Fingers and thumb of a child's powered hand swing about one shaft, which also drives the thumb. Positions are from the little finger's end. A 4 mm bush lies at 0 to 4 mm, the thumb's driving gear between 4.3 and 9.3 mm, a 5 mm bush from 9.3 to 14.3 mm, and the fingers' gear, which turns freely on the shaft in a 5 mm bore, from 14.4 to 25.4 mm. The thumb's hub, 3.5 mm thick, ends at 29.45 mm. Five disc springs with a 3.2 mm bore press on it there with 330 N, and the thumb must slip on the shaft at 2.65 N m. The shaft can only be put in from the thumb's side. The bushes need little care; the slipping joint stays dry. 300 a year.

Because it enters from one side, every section must pass the bores on the way to its own. The shaft steps down from the thumb: a 4.97 mm journal, a 3.98 mm square with its corners on the journal's diameter, and a 3.97 mm end journal.

The square drives the gear and is the weakest section: 2650 / (0.2 × 3.98³) = 210 MPa in shear. That calls for quenched and tempered 42CrMo4, turned, with the square milled and the journals ground.

A flat face would slip at about 0.23 N m. A ground cone of 5° a side multiplies the spring force by 11.5, so 330 N gives 2.7 N m at a friction of 0.2. It tapers from 7.5 to 6.85 mm and ends 0.3 mm inside the hub, so the springs bear on the thumb and not on the cone. An M3 stud beyond it takes the springs and their nut.

The model, in CadQuery:

```python
"""Axle, along z, which the names below call y. The little finger's end, from which the brief counts, is at z = -10.3."""

import math
import cadquery as cq

FINGER_PITCH, MIDDLE_Y = 12, 11.4
THUMB_Y = MIDDLE_Y + 0.5 * FINGER_PITCH
BOSS_W = 4.8
THUMB_SECTOR_Y = -3.5
END_PLAY = 0.1
LEAD_IN = 0.3
AXLE_D = 5
AXLE_PLAY = 0.03
THUMB_T = 3.5
ULNAR_Y = -10.3
OUTER_D = 4
SQUARE = 4
SQUARE_PLAY = 0.02
SQUARE_FROM, SQUARE_TO = (THUMB_SECTOR_Y + side * (BOSS_W / 2 + END_PLAY) for side in (-1, 1))
CONE_ANGLE = 5
CONE_SHORT = 0.3
TAKE_UP = 0.5
CLUTCH_SEAT, CLUTCH_CONE, CLUTCH_THREAD = THUMB_Y + THUMB_T / 2, 6.8, 3  # seat: the y where the springs bear; cone: the bore there
CONE_FROM, AXLE_END = THUMB_Y - THUMB_T / 2 - TAKE_UP, CLUTCH_SEAT + 4.8


def turned(*points):
    """A section of (radius, z) points, to be revolved about z."""
    return cq.Workplane("XZ").polyline(points).close()


def cone_radius(y):
    return CLUTCH_CONE / 2 + (CLUTCH_SEAT - y) * math.tan(math.radians(CONE_ANGLE))


def cone_and_stud(start, end):
    """(radius, y) from the large end of a clutch's cone to the end of its thread."""
    thread, cone_to = CLUTCH_THREAD / 2, CLUTCH_SEAT - CONE_SHORT
    return [(cone_radius(start), start), (cone_radius(cone_to), cone_to), (thread, cone_to), (thread, end - LEAD_IN), (thread - LEAD_IN, end)]


def axle_profile():
    """(radius, y) from the little finger's end: outer journal, square, main journal, cone and thread."""
    outer, main = (OUTER_D - AXLE_PLAY) / 2, (AXLE_D - AXLE_PLAY) / 2
    return [(outer - LEAD_IN, ULNAR_Y), (outer, ULNAR_Y + LEAD_IN), (outer, SQUARE_FROM), (main - LEAD_IN, SQUARE_FROM), (main, SQUARE_FROM + LEAD_IN), (main, CONE_FROM),
            *cone_and_stud(CONE_FROM, AXLE_END)]


around_square = (
    cq.Workplane("XY")
    .workplane(offset=SQUARE_FROM)
    .circle(AXLE_D)
    .rect(SQUARE - SQUARE_PLAY, SQUARE - SQUARE_PLAY)
    .extrude(SQUARE_TO - SQUARE_FROM)
)

axle = (
    turned((0, ULNAR_Y), *axle_profile(), (0, AXLE_END))
    .revolve(360, (0, 0, 0), (0, 1, 0))
    .cut(around_square)
)

result = axle
```
